A light support is needed inside each wing, 547 mm from the aircraft's centreline, to keep two 0.9 mm skins in shape between a stronger rib 77 mm inboard and the next light support 78 mm outboard.

Stations run aft from the nose tip. The section is symmetric, from 1,418 to 2,179. At the share t of the chord its half thickness is 1.1t + 33.4·√(1 − e^(−t/0.07))·(1 − t^2.8) mm; take off 1 mm for skin and glue. A strip inside the leading edge reaches 9 mm back.

The main spar crosses at 1,745. Its web is 2 mm thick and is slotted from below up to mid-height. It has a strip 8 mm wide and 1 mm thick along its top and bottom, just under the skins. A 3 mm servo lead crosses at 1,803.

Air load on the part is about 8 N. 120 a year.

Eight newtons is almost nothing, so this part is about shape and low weight. I laser-cut it from 1.5 mm plywood, to the skins' inner outline.

It starts 12 mm behind the leading edge, which leaves 3 mm to the nose strip. It ends at station 1,765, just behind the spar. Going further would put it across the servo lead.

Six triangular windows leave bars about 4 mm wide in a zigzag, so that both skins are held along the whole edge and the bars work in tension and compression. The wood round the spar stays solid, because that is where the part is held.

A 2.2 mm slot runs from mid-height up, to halve with the slot in the spar's web. Notches 8.4 mm wide, top and bottom, let the spar's strips pass straight through under the skins.

CAD program (build123d, mm):

```python
"""Third former."""

import math
from build123d import *

SPAN = 2400
BOND = 0.12  # glue line
SLIP = 0.3
PLY = 3
THIN_PLY = 2
FORMER_PLY = 1.5
JOINERS = ((1146, 16, 297, 3), (1566, 30, 457, 7))  # y, tube, x of its lock screws, height over the root's chord
JOINER_END = 20  # beyond the lock screw
SLEEVE = 2  # a sleeve is this much wider than its tube
LEAD_Y = 1680
WING_PIN_Y = 1880
ROOT_X = 106.6
DIHEDRAL = 2
LE_CRANK, LE_SWEEP, LE_BLEND = (513, 1456), (61, 18.5), 70
TE_CRANK, TE_SWEEP, TE_BLEND = (590, 2155), (-22, -7.5), 60
TE_ROOT, TE_ROOT_BLEND = 215, 25  # inboard of this the trailing edge runs square
ROOT_HALF, TIP_HALF, TE_HALF = 48, 18, 1.1  # half thicknesses
FOIL_NOSE, FOIL_TAIL = 0.07, 2.8  # wing section
WING_SKIN = 0.9
RIB_X = (110, 279, 470, 702, 942)
MAIN_SPAR_Y = 1745
REAR_SPAR = THIN_PLY
FORMER_X, FORMER_ENDS = (195, 375, 547, 625, 782, 862, 1018, 1095), (1925, 1925, 1765, 1845)  # light ribs between them; the outer four reach the elevon spar
SPAR_CAP, NOSE_LAP, RIB_BAR, FORMER_BAR = (8, 1), 9, 5, 4
LEAD_X, LEAD_RUN_Y, LEAD_WAY = 155, MAIN_SPAR_Y + 60, 14  # the servo leads pass aft through the main spar, and outboard behind it
ELEVON = dict(line=((707, 1968), (1181, 1935)), spar=21, pin=8, eye=13, slot=18, lugs=(30, 165, 305, 445), located=305, horn=-109, reach=70, lever=15, travel=20, joint=944)


def tan(degrees):
    return math.tan(math.radians(degrees))


def steps(first, last, count):
    return [first + (last - first) * k / count for k in range(count + 1)]


def spline(points):
    return Edge.make_spline([Vector(p) for p in points], parameters=list(range(len(points))))


def loop(*runs):
    """A closed outline of splines, joined by straight lines where their ends lie apart."""
    edges = []
    for run, following in zip(runs, (*runs[1:], runs[0])):
        edges.append(spline(run))
        if (Vector(run[-1]) - Vector(following[0])).length > 1e-6:
            edges.append(Edge.make_line(run[-1], following[0]))
    return Wire(edges)


def bend(distance, blend):
    """A ramp that starts at 0, rounded over the blend."""
    return blend * math.log1p(math.exp(distance / blend))


def leading_edge(x):
    inner, outer = map(tan, LE_SWEEP)
    return LE_CRANK[1] + outer * (x - LE_CRANK[0]) - (inner - outer) * bend(LE_CRANK[0] - x, LE_BLEND)


def trailing_edge(x):
    inner, outer = map(tan, TE_SWEEP)
    return TE_CRANK[1] + outer * (x - TE_CRANK[0]) - (inner - outer) * bend(TE_CRANK[0] - x, TE_BLEND) + inner * bend(TE_ROOT - x, TE_ROOT_BLEND)


def foil(t, half, tail=TE_HALF):
    """Half the thickness at the share t of the chord."""
    return tail * t + half * math.sqrt(1 - math.exp(-t / FOIL_NOSE)) * (1 - t ** FOIL_TAIL)


def chord_shares(last=1.0, count=28):
    return [last * (1 - math.cos(math.radians(angle))) / (1 - math.cos(math.radians(150))) for angle in steps(0, 150, count)]


def wing_surface(x, t):
    half = TIP_HALF + (ROOT_HALF - TIP_HALF) * ((SPAN / 2 - x) / (SPAN / 2 - ROOT_X)) ** 1.3
    return Vector(x, leading_edge(x) + t * (trailing_edge(x) - leading_edge(x)), foil(t, half))


def wing_normal(x, t):
    return (wing_surface(x + 0.1, t) - wing_surface(x - 0.1, t)).cross(wing_surface(x, t + 1e-7) - wing_surface(x, t)).normalized()


def wing_point(x, t, inset=0):
    n = wing_normal(x, t)
    across = Vector(0, n.Y, n.Z if t else 0)
    return wing_surface(x, t) - across * (inset / across.length ** 2)


def share(x, y):
    return (y - leading_edge(x)) / (trailing_edge(x) - leading_edge(x))


def wing_half(x, y, inset=0):
    """Height of the upper surface, or of one inset under it, aft of the nose."""
    return wing_surface(x, share(x, y)).Z - inset / wing_normal(x, share(x, y)).Z


def hinge_y(surface, x, ahead=0):
    (x0, y0), (x1, y1) = surface["line"]
    slope = (y1 - y0) / (x1 - x0)
    return y0 + slope * (x - x0) - ahead * math.hypot(1, slope)


def joiner_z(rise, x):
    """The joiners run level, so they sink in a wing that has dihedral."""
    return rise - (x - ROOT_X) * tan(DIHEDRAL)


INSIDE = WING_SKIN + BOND
CUT = Mode.SUBTRACT


def sides(half):
    return -half, half


def plate(sketch, thickness=PLY):
    with BuildPart() as part:
        extrude(sketch, thickness / 2, dir=(0, 0, 1), both=True)
    return part.part


def truss(edges, height, bar):
    """Triangular windows between the given edges of a web, which leave bars of this width. Its half height is a function of the place."""
    for start, end in zip(edges[::2], edges[1::2]):
        count = max(round((end - start) / (2 * height((start + end) / 2))), 1)
        nodes = [Vector(s, (-1) ** k * (height(s) - bar / 2)) for k, s in enumerate(steps(start, end, count))]
        nodes = [Vector(start, -nodes[0].Y), *nodes, Vector(end, -nodes[-1].Y)]
        for a, b, c in zip(nodes, nodes[1:], nodes[2:]) if end > start else ():
            lengths = (b - c).length, (c - a).length, (a - b).length
            centre, r = (a * lengths[0] + b * lengths[1] + c * lengths[2]) / sum(lengths), (b - a).cross(c - a).length / sum(lengths)
            if r > bar / 2 + 3:
                window = Face(Wire.make_polygon([centre + (corner - centre) * (1 - bar / 2 / r) for corner in (a, b, c)]))
                add(window.fillet_2d(2, window.vertices()), mode=CUT)


def wing_outline(x, inset, end):
    """The wing's section at x from the nose back to y = end, lying flat."""
    upper = [(p.Y, p.Z) for p in (wing_point(x, t, inset) for t in chord_shares(share(x, end)))]
    return Face(loop([*upper[:0:-1], *((y, -z) for y, z in upper)]))


def cap_seat(x):
    """Height of a spar cap's inner face."""
    return min(wing_half(x, MAIN_SPAR_Y + y, INSIDE) for y in sides(SPAR_CAP[0] / 2)) - SPAR_CAP[1]


def rib(x, end, thickness=PLY, bar=RIB_BAR):
    """A main rib reaches the nose, and a former starts behind the nose strip.."""
    outer, main = x + thickness / 2, x in RIB_X
    tubes = [(y, d + SLEEVE, rise) for y, d, lock, rise in JOINERS if lock + JOINER_END > x] + [(WING_PIN_Y, 8, JOINERS[0][3])] * (x <= RIB_X[1])
    ways = [(LEAD_RUN_Y, LEAD_WAY)] * (LEAD_X < x <= RIB_X[2])
    solid = [(MAIN_SPAR_Y, 6), *((y, d / 2 + 5) for y, d, _ in tubes), *((y, d / 2 + 2) for y, d in ways)]
    if x in RIB_X[:3]:  # a web with round holes carries the spar's load forward to the main joiner
        solid.append(((JOINERS[1][0] + MAIN_SPAR_Y) / 2, (MAIN_SPAR_Y - JOINERS[1][0]) / 2))
        ways += [(y, round(wing_half(x, y))) for y in (JOINERS[1][0] + 54, LEAD_Y + 2)]
    if x == RIB_X[3]:  # round the torque tube
        solid.append((hinge_y(ELEVON, x), 10))
    with BuildSketch() as web:
        add(wing_outline(outer, INSIDE, end))
        if not main:
            with Locations((leading_edge(outer) + NOSE_LAP + 3, 0)):
                Rectangle(40, 60, align=(Align.MAX, Align.CENTER), mode=CUT)
        truss([leading_edge(outer) + 22, *(y + way * half for y, half in sorted(solid) for way in (-1, 1)), end - bar], lambda y: wing_half(outer, y, INSIDE + 1), bar)
        for y, z, d in (*((y, joiner_z(rise, x), d + SLIP) for y, d, rise in tubes), *((y, 0, d) for y, d in ways)):
            with Locations((y, z)):
                Circle(d / 2, mode=CUT)
        if x == RIB_X[3]:
            with Locations((hinge_y(ELEVON, x), 0)):
                Circle(ELEVON["pin"] / 2 + 0.6, mode=CUT)
        if x > RIB_X[0]:
            with Locations((MAIN_SPAR_Y, 30)):
                Rectangle(THIN_PLY + 0.2, 60, mode=CUT)
            with Locations(*((MAIN_SPAR_Y, z) for z in sides(cap_seat(outer) - 0.15 + 5))):
                Rectangle(SPAR_CAP[0] + 0.4, 10, mode=CUT)
    return plate(web.sketch, thickness)


def rib_end(surface, x, thickness=PLY):
    return hinge_y(surface, x + thickness / 2, surface["spar"] + REAR_SPAR + BOND)


k = 2

x = FORMER_X[k]

result = rib(x, FORMER_ENDS[k] if k < len(FORMER_ENDS) else rib_end(ELEVON, x, FORMER_PLY), FORMER_PLY, FORMER_BAR)
```
